On a tug's gear motor, a pinion drives a hardened wheel gear of 48 teeth, module 2 and 20° pressure angle, at a centre distance of 72 mm. Measured from the motor's face, the 15 mm shaft has a shoulder at 14 mm and ends at 32 mm, with a 5 mm key and an M5 thread for a 20 mm end washer, and the wheel gear lies from 16 to 32 mm. The torque is 5 N·m rated and 10 N·m peak, in both directions, at 200 rpm in a greased case; the yearly need is 800.

A centre distance of 72 mm leaves 24 teeth for the pinion, enough to avoid undercut. At peak the teeth carry 10 / 0.024 = 417 N, about 38 MPa in the root over the 16 mm of contact. Strength is no problem; wear is, since these teeth meet twice as often as the wheel's. Hence 16MnCr5, hobbed and case hardened like its partner.

The pinion is 18 mm wide and fills the shaft from shoulder to end, so the washer holds it in place without a spacer. The bore is broached for the key and ground after hardening. The keyway's top is 9.8 mm from the centre, which leaves over 11 mm of steel to the tooth roots. Each tooth is 0.12 mm thinner than half the pitch, so that small errors in centre distance do not jam the pair.

CAD program (CadQuery, mm):

```python
"""Pinion. Its z = 0 lies on the shaft's shoulder, 14 mm from the motor's face, and z points to the shaft's end."""

import math
import cadquery as cq

MODULE = 2
PINION_TEETH = 24
BACKLASH = 0.12
MOTOR_SHAFT = 15
KEY = 5
PINION_W = 18


def half_section(points):
    """The section of a turned piece, from (diameter, z)."""
    return cq.Workplane("XZ").polyline([(d / 2, z) for d, z in points]).close()


def gear_outline(teeth, turn=0):
    """Involute teeth of 20 degrees; one stands at the angle turn."""
    pitch, pressure = MODULE * teeth / 2, math.radians(20)
    base, tip, root = pitch * math.cos(pressure), pitch + MODULE, pitch - 1.25 * MODULE
    start = max(base, root)
    radii = [start + (tip - start) * (i / 4) ** 1.5 for i in range(5)]

    def half(r):
        a = math.acos(min(base / r, 1))
        return math.pi / 2 / teeth - BACKLASH / 2 / pitch + math.tan(pressure) - pressure - math.tan(a) + a

    def at(r, a, k=0):
        a += math.radians(turn) + 2 * math.pi * k / teeth
        return r * math.cos(a), r * math.sin(a)

    outline = cq.Workplane("XY").moveTo(*at(root, -half(start)))
    for k in range(teeth):
        if start > root:
            outline = outline.lineTo(*at(start, -half(start), k))
        outline = (
            outline.spline([at(r, -half(r), k) for r in radii[1:]], includeCurrent=True)
            .threePointArc(at(tip, 0, k), at(tip, half(tip), k))
            .spline([at(r, half(r), k) for r in radii[-2::-1]], includeCurrent=True)
        )
        if start > root:
            outline = outline.lineTo(*at(root, half(start), k))
        outline = outline.threePointArc(at(root, math.pi / teeth, k), at(root, -half(start), k + 1))
    return outline.close()


def eased(d, z0, z1, c=0.5):
    """A plain bore, both mouths chamfered."""
    return [(d + 2 * c, z0), (d, z0 + c), (d, z1 - c), (d + 2 * c, z1)]


def solid_round(outside):
    return half_section([(0, outside[0][1]), *outside, (0, outside[-1][1])]).revolve(360, (0, 0, 0), (0, 1, 0))


KEYWAY_TOP = MOTOR_SHAFT / 2 + 2.3  # DIN 6885

pinion = (
    gear_outline(PINION_TEETH, 180 / PINION_TEETH)
    .extrude(PINION_W)
    .cut(solid_round(eased(MOTOR_SHAFT, 0, PINION_W)))
    .cut(cq.Workplane("XY").box(KEYWAY_TOP, KEY + 0.03, PINION_W, centered=(False, True, False)))
)

result = pinion
```
